A camera's cradle hangs between two of these plates, one on the tilt motor and one on a free pivot. A single design is to serve both sides.

Datum: the tilt axis; x rearward, z up.

- Motor and pivot each offer a 14.9 mm spigot and four M3 threads at (±12, ±5).
- The camera sits on a 20 mm square cross tube, normally centred at (−10, −46). Two M3 screws enter its end, 5 mm above and below its middle.
- The tube must shift at least 8 mm up and down, to balance different cameras.
- On the motor's side, a 3 mm steel pin at (24.5, 10.1) acts as end stop and takes 18 N.
- Camera and cradle weigh 1.2 kg and may roll 45° to the side.
- 24 a year.

Both sides share spigot, screws and tube, so one flat plate serves twice; the pin's hole simply stays empty on the pivot's side. I cut it by laser from 4 mm 6061-T6, ream the spigot and pin holes, then tumble and anodise it.

A leg 22 mm wide runs down to the tube. Its slot, 3.4 mm wide and 32 mm long, lets the two screws move 9.5 mm each way. At 45° of roll the sideways load is 1.2 × 9.81 × 0.71 = 8.3 N. Even if one plate took all of it on the full 46 mm lever, the slotted section of 18.6 × 4 mm would see only about 8 MPa.

The pin stands outside the round head of the plate, so a 9 mm wide lug reaches out to it. Its hole is 2.97 mm, for a press fit. The 15 mm centre hole sits on the spigot and sets the axis; the screws only clamp.

CAD program (CadQuery, mm):

```python
"""Side plate. The slot lets the cross tube slide up and down for balance.

Drawn lying flat, from the tilt axis: x is rearward, the drawing's y is the brief's z (up), and its z runs through the thickness.
The name y below and TILT_PIN come from the gimbal's axes, where y is rearward: they are places along the drawing's x.
"""

from math import cos, radians, sin
import cadquery as cq

SIDES = (1, -1)
CLEAR = {2.5: 2.9, 3: 3.4, 4: 4.5, 5: 5.3}
PIN_PRESS = 0.03
DOWEL_D = 3
HOLLOW_D = 15
STOP_R, TILT_STOP = 26.5, 22.5  # a pin stands in a notch in the housing's rim, at this angle
BELL_SCREWS = [(i * 12, j * 5) for i in SIDES for j in SIDES]
SIDE_T = 4
CROSS_TUBE = (-10, -46)
SIDE_DROP = 70

TILT_PIN = (STOP_R * cos(radians(TILT_STOP)), STOP_R * sin(radians(TILT_STOP)))

y = CROSS_TUBE[0]

# a third number rounds that corner
corners = [(18, 25, 17), (-20, 25, 17), (y - 11, -SIDE_DROP, 8), (y + 11, -SIDE_DROP, 8), (y + 11, -30, 20), (18, -14, 14)]
plate = cq.Workplane("XY").polyline([c[:2] for c in corners]).close().extrude(SIDE_T)
for u, v, radius in corners:
    plate = plate.edges(cq.selectors.NearestToPointSelector((u, v, SIDE_T / 2))).fillet(radius)

pin_arm = (
    cq.Workplane("XY")
    .transformed(rotate=(0, 0, TILT_STOP))
    .center(STOP_R / 2, 0)
    .slot2D(STOP_R + 3 * DOWEL_D, 3 * DOWEL_D)
    .extrude(SIDE_T)
)

slot_bottom, slot_top = 8 - SIDE_DROP, -30
tube_slot = (
    cq.Workplane("XY")
    .center(y, (slot_bottom + slot_top) / 2)
    .rect(CLEAR[3], slot_top - slot_bottom)
    .extrude(SIDE_T)
    .edges("|Z")
    .fillet(1.6)
)

result = (
    plate.union(pin_arm)
    .cut(tube_slot)
    .faces(">Z")
    .workplane(origin=(0, 0, SIDE_T))
    .hole(HOLLOW_D)
    .pushPoints(BELL_SCREWS)
    .hole(CLEAR[3])
    .pushPoints([TILT_PIN])
    .hole(DOWEL_D - PIN_PRESS)
)
```
